Two ring magnets, both 33 mm outside, tell a servo motor's inverter its speed and rotor position, and this hub carries them on the shaft at up to 3000 rpm. From the shaft shoulder backward, the seat is 11.97 mm across and 32 mm long, with a flat 5.5 mm from the axis centred at 28 mm; the speed magnet, bore 27 and length 12, faces a core from 5 to 15 mm, and the position magnet, bore 25 and length 4, must end 1 mm ahead of a circuit board at 24 mm, whose hole is 22 mm. Each magnet has a flat 0.7 mm deep in its bore, under a north pole, and all must line up with the shaft's flat; 3000 hubs are made a year.

The hub sets two axial places and one angle. Steps do the first: a 30 mm collar stops the speed magnet at 4 mm, so it overhangs its core by 1 mm at each end, and the step at 19 mm puts the position magnet's far face at 23, 1 mm from the board. The larger bore goes on first, past the smaller land.

Flats do the second. Each land has one that matches its magnet, and the M4 set-screw thread at 28 mm points the same way, onto the shaft's flat. All are cut in one set-up.

The lands are 0.04 mm under the magnets' bores, for adhesive. Behind them a 20 mm neck passes the board's hole with 1 mm to spare all round.

It is turned from free-cutting steel, which takes the thread cleanly and closes the magnetic path behind the speed magnet.

CAD program (build123d, mm):

```python
"""Tacho hub."""

from math import radians, tan
from build123d import *

CHAMFER = 0.5
TACHO_SEAT_D = 12
TACHO_RING = (27, 4, 12)
HALL_RING = (25, 19, 4)
RING_FLAT = 0.7
HUB_COLLAR_D, HUB_NECK_D, HUB_L, HUB_SCREW_Z = 30, 20, 32, 28
GLUE_PLAY = 0.04


def lean(depth, angle):
    return depth * tan(radians(angle))


def top_plane(y, z, x=0):
    """A plane square to Y at height y, with its origin at x and z; its own y points to -Z, toward the hub's collar end."""
    return Plane((x, y, z), x_dir=(1, 0, 0), z_dir=(0, 1, 0))


def turned(profile, mode=Mode.ADD):
    with BuildSketch(Plane.XZ) as section:
        Polygon(*[(d / 2, z) for d, z in profile], align=None)
    revolve(section.sketch, Axis.Z, mode=mode)


def posts(points, d, z0, z1, draft=0, mode=Mode.ADD, plane=Plane.XY):
    """Round bosses from z0 to z1, d across at z1."""
    with BuildSketch(plane.offset(z0) if z1 > z0 else plane.offset(z0).reverse()) as feet:
        with Locations(*[(x, y if z1 > z0 else -y) for x, y in points]):
            Circle(d / 2 + lean(abs(z1 - z0), draft))
    extrude(feet.sketch, abs(z1 - z0), taper=draft, mode=mode)


def holes(points, d, z0, z1, plane=Plane.XY):
    posts(points, d, z0, z1, mode=Mode.SUBTRACT, plane=plane)


STEP_CHAMFER = 0.3


def stepped(steps, way, edge=STEP_CHAMFER):
    """The outline of the hub's lands from the neck up to the collar, with a lead-in on each step."""
    profile = []
    for k, (d, z) in enumerate(steps):
        profile += [(steps[k - 1][0], z)] * (k > 0) + [(d - 2 * edge, z), (d, z + way * edge)]
    return profile


HUB_OUTSIDE = [(HUB_NECK_D - 1, HUB_L), (HUB_NECK_D, HUB_L - CHAMFER), (HUB_NECK_D, sum(HALL_RING[1:])),
               *stepped([(HALL_RING[0] - GLUE_PLAY, sum(HALL_RING[1:])), (TACHO_RING[0] - GLUE_PLAY, HALL_RING[1]), (HUB_COLLAR_D, TACHO_RING[1])], -1), (HUB_COLLAR_D, 0)]
HUB_FLATS = [((bore - GLUE_PLAY) / 2 - RING_FLAT, z) for bore, z, _ in (TACHO_RING, HALL_RING)]  # floor, and where it begins

with BuildPart() as hub:
    turned([*HUB_OUTSIDE, (TACHO_SEAT_D + 1, 0), (TACHO_SEAT_D, CHAMFER), (TACHO_SEAT_D, HUB_L)])
    holes([(0, 0)], 4, 0, HUB_NECK_D, top_plane(0, HUB_SCREW_Z))
    with Locations(*[(0, floor, z) for floor, z in HUB_FLATS]):
        Box(HUB_COLLAR_D, 2, HUB_L, align=(Align.CENTER, Align.MIN, Align.MIN), mode=Mode.SUBTRACT)

result = hub.part
```
